- Keeps a 9.5 W controller on a server card below 110 °C in 1 m/s of air at 55 °C. The air runs along x but may arrive at an angle.
- Datum: controller's centre, board's face.
- Underside at 3.5 mm, resting on a 24 mm square thermal pad at the centre and 6 mm pads at (−55.4, ±14).
- Five sprung pins at (±16.4, ±16.6) and (−55.4, 0). Shank 3.0 mm; the folding 3.9 mm barb must pass through and then stay captive. Each spring, 5.2 mm across, stands at height 5.5 mm and presses with 6.2 N. The 6.2 mm heads reach 13.5 mm.
- Room: x −66.6 to +37.1, y −25.3 to +27.7, height to 14.47 mm.
- 80 g at most.
- 100,000 a year.

Slow air calls for surface, so the sink fills most of its room: 101 x 51 x 10 mm. Copper would weigh nearly 200 g; aluminium 6063 weighs about 60 g and extrudes cheaply.

The section has 16 fins at 3.35 mm pitch on a 2.2 mm base. The gaps are 1.85 mm wide and 7.8 mm deep, easy for a die. Twenty-five cross-cuts, 1.5 mm wide, turn the fins into pins so that angled air can enter. They stop 0.5 mm above the base and leave it whole. About 27,000 mm² remains; at a cautious 10 W/m²K the rise is 35 K.

Each spring needs a flat seat, so round-ended clearings are milled to 2 mm above the underside, just below the fin roots' fillets. They are 9.2 mm wide and centred on a cross-cut, so they take two columns of pins and miss the next. Holes of 3.2 mm pass the shanks and hold the barbs.

Black anodising finishes it.

The model, in CadQuery:

```python
"""Heat sink. The origin is the centre of its underside: (-15.5, 2.2) from the controller's centre, 3.5 mm above the board's face."""

import cadquery as cq

BOARD_H = 68.9
HOLE_D = 3.2
SINK_X, SINK_L, SINK_W, SINK_H, SINK_BASE = 70.6, 101, 51, 10, 2.2
SINK_Y = BOARD_H - SINK_W / 2
FINS, FIN, FIN_PITCH, FIN_R = 16, 1.5, 3.35, 0.4
CUTS, CUT_W, CUT_FLOOR = 25, 1.5, 2.7
CUT_PITCH = (SINK_L + CUT_W) / (CUTS + 1)
CLEARING_W, CLEARING_L, SEAT = 9.2, 12.4, 2
CHIP_X = 86.1
CHIP_Y = 41.2
PIN_DX, PIN_DY, FIFTH_X = 16.4, 16.6, 30.7
PINS = [(CHIP_X + i * PIN_DX, CHIP_Y + j * PIN_DY) for j in (1, -1) for i in (-1, 1)] + [(FIFTH_X, CHIP_Y)]


def sink_section():
    """Corners (y, z) of the extruded section; the two outer fins are thinner."""
    corners = [(SINK_W / 2, SINK_H), (SINK_W / 2, 0), (-SINK_W / 2, 0), (-SINK_W / 2, SINK_H)]
    for k in range(FINS - 1):
        y0 = (k - (FINS - 1) / 2) * FIN_PITCH + FIN / 2
        y1 = y0 + FIN_PITCH - FIN
        corners += [(y0, SINK_H), (y0, SINK_BASE), (y1, SINK_BASE), (y1, SINK_H)]
    return corners


SINK_HOLES = [(x - SINK_X, y - SINK_Y) for x, y in PINS]
CUT_XS = [(k - (CUTS - 1) / 2) * CUT_PITCH for k in range(CUTS)]


def clearings():
    """(x, lower end, upper end): each takes out two columns of pins, and the lower two run out at the edge."""
    return [(min(CUT_XS, key=lambda cut: abs(cut - x)), y - CLEARING_L / 2 - (CLEARING_W / 2 if y < -PIN_DY else 0), y + CLEARING_L / 2) for x, y in SINK_HOLES]


sink = (
    cq.Workplane("YZ")
    .polyline(sink_section())
    .close()
    .extrude(SINK_L / 2, both=True)
    .edges("|X")
    .fillet(FIN_R)
)

for x, y0, y1 in clearings():
    clearing = (
        cq.Workplane("XY", origin=(x, (y0 + y1) / 2, SEAT))
        .slot2D(y1 - y0, CLEARING_W, 90)
        .extrude(SINK_H)
    )
    sink = sink.cut(clearing)

cross_cuts = (
    cq.Workplane("XY", origin=(0, 0, CUT_FLOOR))
    .pushPoints([(x, 0) for x in CUT_XS])
    .rect(CUT_W, 2 * SINK_W)
    .extrude(SINK_H)
)
holes = cq.Workplane("XY").pushPoints(SINK_HOLES).circle(HOLE_D / 2).extrude(SINK_H)

result = sink.cut(cross_cuts).cut(holes)
```
